Each side brush of the sweeper hangs from an upright spindle. Two cheeks, one on each side of that spindle, join it to the brush arm below and to the lifting actuator in front. Please design the cheek; 800 a year.

Heights are above the floor, and offsets run forward from the spindle's axis, in mm. The spindle is round, 25.4 in diameter, and reaches from 150 up to 370, where a bearing flange begins that must stay clear. The arm's 9.95 pin is on the axis at height 115. The actuator's pin, the same size, is 34 forward at height 341. A thrust block, 150 to 159.5 high, has a flat face 18 behind the axis and is joined to the cheeks.

The actuator pushes or pulls with 750 N. The part gets wet and gritty.

The two pins and the spindle lie in one plane, so a flat plate on each side can carry everything in double shear. It is laser cut from 6.35 mm S235, welded to spindle and thrust block, and zinc plated.

The main strip is 36 mm wide. That puts its rear edge on the block's face and lets the plate stand 5.3 mm past the spindle in front and behind. The round spindle touches each cheek only along a line, so they are joined by flare-bevel groove welds, laid from front and rear into the wedges beside that line. At the top an ear reaches 48 mm forward, with 14 mm of plate beyond the actuator pin's centre. The top edge stops at 363 mm, 7 mm under the bearing flange.

At the bottom the strip runs 16 mm past the arm's pin with rounded corners. Each cheek takes half of 750 N, so the stress is low, and welding and handling set the thickness. Both holes are 10.2 mm, which lets the pins pass two welded plates.

The part in OpenSCAD (millimetres):

```openscad
// Knuckle cheek, drawn flat from (y, z) points: y runs rearward from the spindle's axis, z is the height above the floor. They become the sketch's x and y.

$fn = 96;

T6 = 6.35;
PIN_HOLE = 10.2;
ARM_PIN_Z = 115;
LIFT_TOP = [-34, 341];
CHEEK_Y = 18;
eps = 0.1;

function unit(v) = v / norm(v);

// The arc of radius r that rounds corner p between its neighbours a and b.
function corner(a, p, b, r) =
    let (
        u = unit(a - p),
        v = unit(b - p),
        half = acos(u * v) / 2,
        centre = p + unit(u + v) * r / sin(half),
        start = p + u * r / tan(half) - centre,
        from = atan2(start.y, start.x),
        sweep = sign(cross(v, u)) * (180 - 2 * half),
        steps = ceil($fn * abs(sweep) / 360)
    )
    [for (i = [0:steps]) centre + r * [cos(from + sweep * i / steps), sin(from + sweep * i / steps)]];

// A sketch through [x, y, corner radius].
module outline(points) {
    n = len(points);
    xy = [for (p = points) [p[0], p[1]]];
    polygon([
        for (i = [0:n - 1])
            each corner(xy[(i + n - 1) % n], xy[i], xy[(i + 1) % n], points[i][2])
    ]);
}

// Holes along z, right through the plate.
module bores(places, d) {
    for (p = places)
        translate([p.x, p.y, -eps])
            cylinder(d = d, h = T6 + 2 * eps);
}

y = LIFT_TOP[0];
z = LIFT_TOP[1];

difference() {
    linear_extrude(height = T6)
        outline([
            [CHEEK_Y, ARM_PIN_Z - 16, 15],
            [CHEEK_Y, z + 22, 6],
            [y - 14, z + 14, 12],
            [y - 14, z - 14, 12],
            [-CHEEK_Y, z - 17, 6],
            [-CHEEK_Y, ARM_PIN_Z - 16, 15]
        ]);
    bores([[0, ARM_PIN_Z], LIFT_TOP], PIN_HOLE);
}
```
